A focusing eyepiece slides in a tube, and this ring closes the tube's mouth. It has two duties: to guide the upper part of the sliding barrel, 18.46 mm across, and to stop the barrel's 20.5 mm collar on its way out, exactly 3.8 mm below the mouth.

All heights are from the tube's mouth face. The tube is 23 mm outside. It has a 21.6 mm plain bore for the first 0.85 mm, then a 21.5 × 0.5 thread to 4.6 mm down. A grip sleeve that moves with the barrel comes down to 1.2 mm above the mouth, and its skirt, 23.3 mm inside, surrounds the tube.

Forced focusing can push the collar against the ring with 1,050 N. The barrel moves on a right-hand thread, so on its way out it turns anticlockwise, seen from the eye. Side play of the barrel shows as a moving image, so keep it to 0.05 mm. The ring must come out for service. 8,000 are needed yearly.

Threads centre poorly, and this ring is a guide. So I put a plain pilot, 21.58 mm across, above the thread, in the tube's 21.6 mm bore. The barrel runs in an 18.5 mm bore with 0.04 mm play, over the ring's full 4.8 mm.

A 1 mm flange, 23 mm across like the tube, seats on the mouth and fixes the foot 3.8 mm down, where the collar strikes. It leaves 0.2 mm under the sleeve at its lowest.

Between neck and foot there are 2.4 mm of thread. With half of that length resisting shear, 1,050 N gives about 13 MPa, light work for brass C360. The ring is turned with pilot and bore in one chucking, then blackened. Two slots in the flange, 1 mm wide and 0.6 mm deep, take a ring key.

The collar still turns as it strikes, and drags the ring the way it unscrews. Friction alone may not hold it, so bed the ring's thread in a weak locking compound, which the key can still break for service. Keep the compound out of the bore.

The model, in OpenSCAD:

```openscad
// Stop ring. The tube's mouth is at z = 25.3, and z rises toward the eye.

$fn = 96;

UNDERCUT = 0.7;
KEY_W = 1;
KEY_H = 0.6;
MOUNT_D = 31;
FIT = 0.04;
TUBE_D = 23;
TUBE_TOP = 25.3;
GUIDE_D = 18.5;
TRAVEL = 2;
COLLAR_Z = [15, 19.5];
// the stop ring is the barrel's upper guide
STOP_THREAD = 21.5;
STOP_PILOT = 21.6;
STOP_PILOT_Z = 24.7;
STOP_NECK = 0.8;
STOP_TOP = 26.3;

STOPS_Z = [COLLAR_Z[0] - TRAVEL, COLLAR_Z[1] + TRAVEL];  // the tube's shoulder and the stop ring's foot

eps = 0.01;

module ring() {
    thread_r = STOP_THREAD / 2;
    neck_r = (STOP_THREAD - UNDERCUT) / 2;
    pilot_r = (STOP_PILOT - FIT / 2) / 2;
    neck_z = STOP_PILOT_Z - STOP_NECK;

    rotate_extrude()
        polygon([
            [GUIDE_D / 2, STOPS_Z[1]],
            // An outside thread with the neck in which it runs out.
            [thread_r, STOPS_Z[1]],
            [thread_r, neck_z],
            [neck_r, neck_z],
            [neck_r, STOP_PILOT_Z],
            [pilot_r, STOP_PILOT_Z],
            [pilot_r, TUBE_TOP],
            [TUBE_D / 2, TUBE_TOP],
            [TUBE_D / 2, STOP_TOP],
            [GUIDE_D / 2, STOP_TOP]
        ]);
}

module key_slot() {
    translate([-KEY_W / 2, -MOUNT_D, STOP_TOP - KEY_H])
        cube([KEY_W, 2 * MOUNT_D, KEY_H + eps]);
}

difference() {
    ring();
    key_slot();
}
```
